Middle gear in the wheel drive of a floor robot. It takes torque from a small pinion and passes it, slowed, to the gear on the wheel's axle. Heights z run from the gearbox floor.

- Runs on a fixed 2 mm steel pin, between faces at z -0.8 and -11.4.
- Driven gear: acetal, module 0.8, 38 teeth, profile shift -0.4, z -6.8 to -1.3, 20 mm away. Its hub is 8.8 mm across below the teeth.
- Driving pinion: acetal, module 0.6, 12 teeth, shift +0.4, z -11.2 to -4.2, 18 mm away. Above it sits a wheel of 11.3 mm tip radius.
- All teeth: 20 degree involute, standard centre distances.
- Torque on this gear: 0.086 N m with the motor stalled; about 250 rpm in use.
- Greased, enclosed, quiet.
- 200,000 a year.

The centre distances settle the teeth: 2 x 20 / 0.8 - 38 = 12 for the pinion, and 2 x 18 / 0.6 - 12 = 48 for the wheel. Both are moulded as one piece, so no joint carries the torque. PA6 is chosen because both mates are acetal, and unlike plastics wear each other less.

Twelve teeth would be undercut, so the pinion is shifted out by 0.4 module. The wheel is shifted in by as much and carries the backlash.

At stall the pinion's teeth take 0.086 / 0.0048 = 18 N. Over 5.5 mm of contact, with a form factor of 0.3, that is 18 / (5.5 x 0.8 x 0.3) = 14 MPa, modest for PA6.

The gear runs from z -1 to -11.2, with 0.2 mm of play at each end. Its bore is 2.15 mm. The wheel is hollowed on its outer face to a 2 mm web and a 1.6 mm rim, so that it cools evenly and stays round.

The part in CadQuery (millimetres):

```python
"""Second gear."""

import math
import cadquery as cq

WHEEL_STAGES = ((0.8, 12, 38, 172), (0.6, 12, 48, 192), (0.5, 10, 44, 122))  # from the axle: module, pinion, wheel, direction
SHIFT, BACKLASH = 0.4, 0.16  # in modules
GEAR_PIN_D = 2
RUN = 0.15
SECOND_GEAR_Z = (-1, -7.4, -11.2)


def polar(r, angle):
    return r * math.cos(math.radians(angle)), r * math.sin(math.radians(angle))


def tip_r(module, teeth, shift):
    return module * (teeth / 2 + 1 + shift - 0.1 * (shift > 0))


def turn(profile):
    """Revolves a profile of (r, z) points about the Z axis."""
    return cq.Workplane("XZ").polyline(profile).close().revolve(360, (0, 0), (0, 1))


def gear(module, teeth, shift, z0, z1):
    """Involute teeth at 20 degrees, the first along +x. Pinions are shifted out; wheels are shifted in and carry the backlash."""
    pitch, angle = module * teeth / 2, math.radians(20)
    base, root, tip = pitch * math.cos(angle), pitch - module * (1.25 - shift), tip_r(module, teeth, shift)
    thick = module * (math.pi / 2 + 2 * shift * math.tan(angle) - BACKLASH * (shift < 0))

    def involute(r):
        a = math.acos(min(base / r, 1))
        return math.tan(a) - a

    def half(r):
        return math.degrees(thick / (2 * pitch) + involute(pitch) - involute(r))

    radii = (base, (base + tip) / 2, tip)
    outline = cq.Workplane("XY", origin=(0, 0, z0))
    for k in range(teeth):
        middle = 360 * k / teeth
        rise = [polar(r, middle - half(r)) for r in radii]
        fall = [polar(r, middle + half(r)) for r in reversed(radii)]
        feet = polar(root, middle - half(base)), polar(root, middle + half(base))
        outline = outline.lineTo(*feet[0]) if k else outline.moveTo(*feet[0])
        outline = (
            outline.lineTo(*rise[0])
            .threePointArc(rise[1], rise[2])
            .lineTo(*fall[0])
            .threePointArc(fall[1], fall[2])
            .lineTo(*feet[1])
        )
    return outline.close().extrude(z1 - z0)


def make_second_gear():
    """A pinion and a wheel in one, running on a pin; the levels run from the pinion's end to the wheel's."""
    top, step, bottom = SECOND_GEAR_Z
    pinion_module, pinion_teeth = WHEEL_STAGES[0][:2]
    wheel_module, wheel_teeth = WHEEL_STAGES[1][0], WHEEL_STAGES[1][2]
    pinion = gear(pinion_module, pinion_teeth, SHIFT, top, step)
    wheel = gear(wheel_module, wheel_teeth, -SHIFT, step, bottom)

    rim = wheel_module * (wheel_teeth / 2 - 1.25 - SHIFT) - 1.6
    recess = turn([(2.6, bottom), (2.8, step - 2), (rim - 0.2, step - 2), (rim, bottom)])

    r, lead = (GEAR_PIN_D + RUN) / 2, 0.3
    bore = turn([(0, bottom), (r + lead, bottom), (r, bottom + lead), (r, top), (0, top)])

    return pinion.union(wheel).cut(recess).cut(bore)


result = make_second_gear()
```
